Two of these clamps hold a radar bracket under a spraying drone's front crossbar, a 16 mm tube that is straight here. The bracket is a 2 mm sheet that touches the tube from below. It has 4.3 mm holes 16 mm to either side of the tube's axis, and a radar's 3 mm flange lies under it with matching holes. Bracket, two radars and compass must neither slip nor turn on the tube, although the rotors shake it at 29 to 41 Hz. Tools reach it only from below. Production needs 6,000 a year, and the place is wet with spray.

Since tools reach only the underside, the screws come up through radar and bracket and cut their own thread in this part. Two 3.9 x 16 mm tapping screws then hold saddle, bracket and radar at once, with no nuts to hold above.

The saddle is an arch with a 16 mm seat and 3 mm of material over the tube. Its underside stands 0.5 mm clear of the bracket. Without this gap the screws would pull saddle and bracket together and leave the tube loose.

The bosses are 9 mm across and 12.5 mm high. The screws reach 10.5 mm into them, and as their points take 3 mm of this, about 7 mm of full thread holds. A 4 mm rib ties the bosses to the arch. PA6-GF30 is stiff enough to keep the grip and holds the threads. The piece is 12 mm wide, and everything draws upward from a flat parting face.

The part in CadQuery (millimetres):

```python
"""Bar saddle. Stands 0.5 clear of the bracket, so that its screws clamp the crossbar."""

import cadquery as cq

BAR_D = 16
RADAR_SCREWS = [(x, y) for x in (-33, 33) for y in (-16, 16)]


def both_sides(half):
    return [*half, *[(-y, z) for y, z in half[::-1]]]


def bosses(points, z0, z1, d, d2):
    cone = cq.Solid.makeCone(d / 2, d2 / 2, z1 - z0)
    return (
        cq.Workplane("XY", origin=(0, 0, z0))
        .pushPoints(points)
        .eachpoint(lambda loc: cone.moved(loc), useLocalCoordinates=True)
    )


low, screws = 0.5 - BAR_D / 2, [(0, y) for _, y in RADAR_SCREWS[:2]]

saddle = (
    cq.Workplane("YZ", origin=(-6, 0, 0))
    .polyline(both_sides([(11.5, low), (11, BAR_D / 2 + 3)]))
    .close()
    .extrude(12)
    .edges("|X and >Z")
    .fillet(10.5)
)
drafted = cq.Workplane("XY", origin=(0, 0, low)).rect(12, 40).extrude(12 - low, taper=1)
rib = cq.Workplane("XY", origin=(0, 0, low)).rect(4, 32).extrude(3 - low, taper=1)
saddle = saddle.intersect(drafted).union(rib).union(bosses(screws, low, 5, 9, 8.4))

bar = (
    cq.Workplane("YZ", origin=(-7, 0, 0))
    .center(0, -5)
    .slot2D(10 + BAR_D, BAR_D, 90)
    .extrude(14)
)
mouth = (
    cq.Workplane("YZ", origin=(-7, 0, 0))
    .polyline(both_sides([(BAR_D / 2 + 0.5, low), (BAR_D / 2 - 0.1, -1)]))
    .close()
    .extrude(14)
)
saddle = saddle.cut(bar).cut(mouth).cut(bosses(screws, low, 5, 3.35, 3.05))

result = saddle
```
